Six push switches on a chiller's display board need keys that a user can press through the front bezel, with gloves at times. 400 sets a year.

Heights are from the front of the board; u runs across and v up, in mm.
- Switches: 5 high, at v = 13.5 with u = -12, 6.5, 25 and 46, and at u = 46 with v = 32.5 and 51.5. They click and return by themselves.
- Bezel: inner face at 7, outer face at 9. It has four round openings of 11.5 mm and, for the upper pair, one waisted opening made of two such circles joined by a 6.5 mm neck. A film on the outer face reaches 9.25; its openings are 0.25 mm larger all round.
- Keep clear of screw bosses, 6.1 mm across, at (-27, 13), (32.5, 34) and (56, 62.5), and of lamps at v = 27.5 with u = -12, 6.5 and 25.
- No screws or glue; board and bezel close on it.
- Keys must be easy to feel and must not jam in the openings.

Six loose caps would each need guiding and could fall out. One silicone moulding holds all the keys in place, and a simple two-plate mould makes it.

The base is an L of two 19 mm wide arms, 7 mm thick, so it fills the space between board and bezel and is trapped there. Its outline passes the nearest boss with about 0.9 mm.

Each switch sits in a pocket, 15.2 mm wide at the board and slightly narrower above, so it leaves the mould. Over the pocket the rubber is 1 mm thick. Round each 11 mm key, except where the upper two are joined, this leaves a ring about 1.8 mm wide that bends when the key is pressed.

A 4 mm pip under the key stops 0.35 mm above the switch, so an untouched key does not load it. The switch's own spring helps return the key.

Keys rise to 10 mm, 1 mm proud of the bezel and 0.75 mm proud of its film, with 0.25 mm clearance all round. The upper two are joined by a 6 mm waist.

The part in CadQuery (millimetres):

```python
"""Keypad. Trapped between board and bezel; each key stands on a thin web, with a pip over its switch."""

import cadquery as cq

BEZEL_WALL = 2
KEY_D = 11
KEY_PROUD = 1
KEYS = [(u, 13.5) for u in (-12, 6.5, 25, 46)]
ARROWS = [(46, 32.5), (46, 51.5)]
BOARD_GAP = 7
SWITCH_H = 5


def turned(outline):
    """A body of revolution about z from (radius, z) corners."""
    return cq.Workplane("XZ").polyline(outline).close().revolve(360, (0, 0, 0), (0, 1, 0))


def key_bodies(height):
    """Four round keys, and the waisted up-and-down key."""
    (u, low), (_, high) = ARROWS
    waist = cq.Workplane("XY").center(u, (low + high) / 2).rect(6, high - low).extrude(height)
    arrows = (
        cq.Workplane("XY")
        .pushPoints(ARROWS)
        .circle(KEY_D / 2)
        .extrude(height)
        .union(waist)
        .edges("|Z")
        .edges(cq.selectors.BoxSelector((u - KEY_D, low + 1, -1), (u + KEY_D, high - 1, height + 1)))
        .fillet(6)
    )
    keys = cq.Workplane("XY").pushPoints(KEYS).circle(KEY_D / 2).extrude(height)
    return keys.union(arrows)


def key_pocket():
    return turned([(0, 0), (7.6, 0), (7.3, BOARD_GAP - 1), (0, BOARD_GAP - 1)])


pad = cq.Workplane("XY")
for first, last, angle in ((KEYS[0], KEYS[-1], 0), (KEYS[-1], ARROWS[-1], 90)):
    length = (last[0] - first[0]) + (last[1] - first[1])
    pad = pad.union(
        cq.Workplane("XY")
        .center((first[0] + last[0]) / 2, (first[1] + last[1]) / 2)
        .slot2D(length + 19, 19, angle)
        .extrude(BOARD_GAP)
    )

pad = pad.union(key_bodies(BOARD_GAP + BEZEL_WALL + KEY_PROUD))

for u, v in KEYS + ARROWS:
    pad = pad.cut(key_pocket().translate((u, v, 0)))

pips = (
    cq.Workplane("XY")
    .workplane(offset=SWITCH_H + 0.35)
    .pushPoints(KEYS + ARROWS)
    .circle(2)
    .extrude(1.5)
)

result = pad.union(pips)
```
